A gel camera looks down through one of three emission filters, and this part carries all three and turns 120° to change them. The filters are unmounted glass discs, 36 mm in diameter and 2 mm thick. The wheel turns on an upright axis 37 mm from the lens axis, driven by a pinion with a knurled 14.08 mm hub, 4 mm long, below a 20 mm collar. Take the collar's underside as zero height. The lens's front glass is then 20 mm up, and the farthest corner of the gel window is 367 mm down and 128 mm off the lens axis. Just above, the roof has a 38 mm aperture round the lens axis. The head of a neighbouring shaft, 55 mm from the wheel's axis, hangs down to +1 mm. No stray reflections are allowed. Three hundred a year are needed.

Each filter sits 37 mm from the axis, so that it comes to rest under the lens. A 118 mm disc reaches 59 mm, which is 3 mm past the far edge of the aperture, so the wheel covers the aperture in every setting.

The wheel is milled from 4 mm 6061 plate and anodised black against reflections. Milling bore and seats together keeps the three filters on one circle.

Each seat is 36.2 mm wide and 2 mm deep, open upwards, so the glass drops in flush and passes under the neighbouring shaft head with 1 mm to spare. A 34 mm hole beneath leaves a ledge 1.1 mm wide. Black silicone round the rim holds the disc.

A ray from the window's corner to the middle of the front glass crosses the underside about 8 mm off axis. The hole's 17 mm radius leaves 9 mm for the width of the beam. The plain 14 mm bore is a press fit on the knurled hub.

The part in OpenSCAD (millimetres):

```openscad
// Filter wheel. Its underside is at z = 0; the brief's zero height, the collar's underside, is its top face at z = 4.

$fn = 192;

KNOB_Y = -92;
MODULE = 1;
GEAR_TEETH = 80;
PINION_TEETH = 30;
WHEEL_D = 118;
WHEEL_THICK = 4;
HUB_D = 14;
FILTER_THICK = 2;
FILTER_SEAT = 36.2;
FILTER_CLEAR = 34;
WHEEL_Y = KNOB_Y + MODULE * (GEAR_TEETH + PINION_TEETH) / 2;
FILTER_HOLES = [90, 210, 330];
eps = 0.01;

module filter_hole() {
    translate([0, 0, -eps])
        cylinder(d = FILTER_CLEAR, h = WHEEL_THICK + 2 * eps);
    translate([0, 0, WHEEL_THICK - FILTER_THICK])
        cylinder(d = FILTER_SEAT, h = FILTER_THICK + eps);
}

module wheel() {
    difference() {
        cylinder(d = WHEEL_D, h = WHEEL_THICK);
        translate([0, 0, -eps])
            cylinder(d = HUB_D, h = WHEEL_THICK + 2 * eps);
        for (a = FILTER_HOLES)
            rotate([0, 0, a])
                translate([-WHEEL_Y, 0, 0])
                    filter_hole();
    }
}

wheel();
```
